Connect a gearbox with a hollow output to a track sprocket. All positions run outward from the hollow shaft's inner face.

- Hollow shaft: 0 to 140, bore 35 H7, keyway 10 wide.
- Bearing ring: 262 to 311, bore 40, held by two set screws.
- Sprocket hub: 312 to 372, bore 35 H7, keyway 10 wide. Its toothed disc is centred at 327.

Peak torque is 440 N m in both directions. With a stone in the track, the pull on the sprocket reaches 13 kN across the shaft. Neither hub may creep along it, and both must come off in the field with hand tools. Splash and mud outside the gearbox. Quantity: 200 a year.

Different diameters do the locating. A 40 mm middle carries the bearing, and its two shoulders stop the gearbox's hollow shaft and the sprocket hub, which sit on 35 mm ends. The shaft is 368 long, 2 mm short at both ends, so a washer and an M12 bolt in each tapped end clamp the hub and not the shaft.

Wherever the balls sit in the bearing's ring, 13 kN acts at most 65 mm away: 845 N m, or 134 MPa in a 40 mm section. Torsion adds 35 in shear. 42CrMo4 leaves room for the keyways' notches and for reversals.

The keys are 10 x 8, 90 long in the gearbox and 50 in the sprocket. The short one has 40 mm of straight flank, 3 deep in the hub, so it sees about 210 MPa at peak. Both keyways face the same way and are cut in one setting. The shaft is turned, then ground on its seats between centres. In a sharp corner a grinding wheel can't run out and a crack can start, so both 35 mm seats meet their shoulders in a relief groove, 2.5 wide and 0.3 deep with a 0.6 radius. The radius climbs 0.3 up the shoulder, so both hubs need a chamfer of at least 0.5 at that end of their bores. The tapped ends have a 60 degree countersink, 16 wide, to seat the centres; a 0.5 mm chamfer at 90 degrees would let them bear only on the thread's edge.

The part in build123d (millimetres):

```python
"""Drive shaft. z runs outward from its inner end, which lies at 2 in the brief's positions."""

from build123d import *

ENDS = (-1, 1)
LEAD_IN = 0.5
HULL_X = 225
TRACK_X = 415
SPROCKET_HUB = (-15, 45)
END_THREAD = 26
END_DRILL = 32
CASE_HALF = 67
REDUCER_X = HULL_X - CASE_HALF
HOLLOW_HALF = 70
SHAFT_D, JOURNAL_D, SHAFT_SHORT = 35, 40, 2  # its ends stop short of the hubs' faces
SHAFT_X = REDUCER_X - HOLLOW_HALF + SHAFT_SHORT
SHAFT_STEPS = (2 * HOLLOW_HALF - SHAFT_SHORT, TRACK_X + SPROCKET_HUB[0] - SHAFT_X)
SHAFT_L = TRACK_X + SPROCKET_HUB[1] - SHAFT_SHORT - SHAFT_X
KEY_W = 10
KEY_H = 8
KEY_SEAT = 5
KEYS = ((69, 90), (SHAFT_STEPS[1] + 29, 50))  # middle and length: reducer, sprocket


def outline(corners):
    """A polygon of (u, v) or (u, v, radius) corners."""
    with BuildSketch(mode=Mode.PRIVATE) as shape:
        with BuildLine():
            Polyline(*[c[:2] for c in corners], close=True)
        make_face()
        for u, v, radius in (c for c in corners if len(c) == 3):
            fillet(shape.vertices().sort_by_distance((u, v, 0))[0], radius)
    face = shape.face()
    return face if face.normal_at().Z > 0 else -face


def lathe_section(corners):
    """Half a section of (radius, z) corners, to revolve about z."""
    return Plane.XZ * outline(corners)


def tapped_ends(length):
    """Places of the M12 holes in both ends of a shaft that lies about z = 0."""
    return [Plane((0, 0, end * length / 2), z_dir=(0, 0, end)) for end in ENDS]


CENTRE_D = 16  # a 60 degree countersink seats the grinder's centre
END_HOLE = [(0, 0), (CENTRE_D / 2, 0), (6, (6 - CENTRE_D / 2) * 3 ** 0.5), (6, -END_THREAD), (5.1, -END_THREAD), (5.1, -END_DRILL), (0, -END_DRILL - 1.9)]


def make_end_hole():
    with BuildPart(mode=Mode.PRIVATE) as hole:
        revolve(lathe_section(END_HOLE))
    return hole.part


RELIEF_W, RELIEF_T, RELIEF_R = 2.5, 0.3, 0.6  # width, depth and radius of the grooves where the grinding wheel runs out


def relief(shoulder, way):
    """The corners of a relief groove, from the seat to its shoulder; the seat lies up (way 1) or down (-1) from there."""
    floor = SHAFT_D / 2 - RELIEF_T
    return [(SHAFT_D / 2, shoulder + way * RELIEF_W), (floor, shoulder + way * (RELIEF_W - 4 * RELIEF_T)), (floor, shoulder, RELIEF_R)]


SHAFT_SECTION = [(SHAFT_D / 2 - 2 * LEAD_IN, 0), (SHAFT_D / 2, 2 * LEAD_IN), *relief(SHAFT_STEPS[0], -1),  # 35 h6 in the hollow shaft
                 (JOURNAL_D / 2 - LEAD_IN, SHAFT_STEPS[0]), (JOURNAL_D / 2, SHAFT_STEPS[0] + LEAD_IN),
                 (JOURNAL_D / 2, SHAFT_STEPS[1] - LEAD_IN), (JOURNAL_D / 2 - LEAD_IN, SHAFT_STEPS[1]),
                 *reversed(relief(SHAFT_STEPS[1], 1)), (SHAFT_D / 2, SHAFT_L - 2 * LEAD_IN), (SHAFT_D / 2 - 2 * LEAD_IN, SHAFT_L)]
KEY_FLOOR = SHAFT_D / 2 - KEY_SEAT

hole = make_end_hole()
with BuildPart() as shaft:
    revolve(lathe_section([(0, 0), *SHAFT_SECTION, (0, SHAFT_L)]))
    with BuildSketch(Plane.YZ.offset(KEY_FLOOR)):
        for middle, length in KEYS:
            with Locations((0, middle)):
                SlotOverall(length, KEY_W, rotation=90)
    extrude(amount=KEY_H, mode=Mode.SUBTRACT)
    with Locations((0, 0, SHAFT_L / 2)), Locations(*tapped_ends(SHAFT_L)):
        add(hole, mode=Mode.SUBTRACT)

result = shaft.part
```
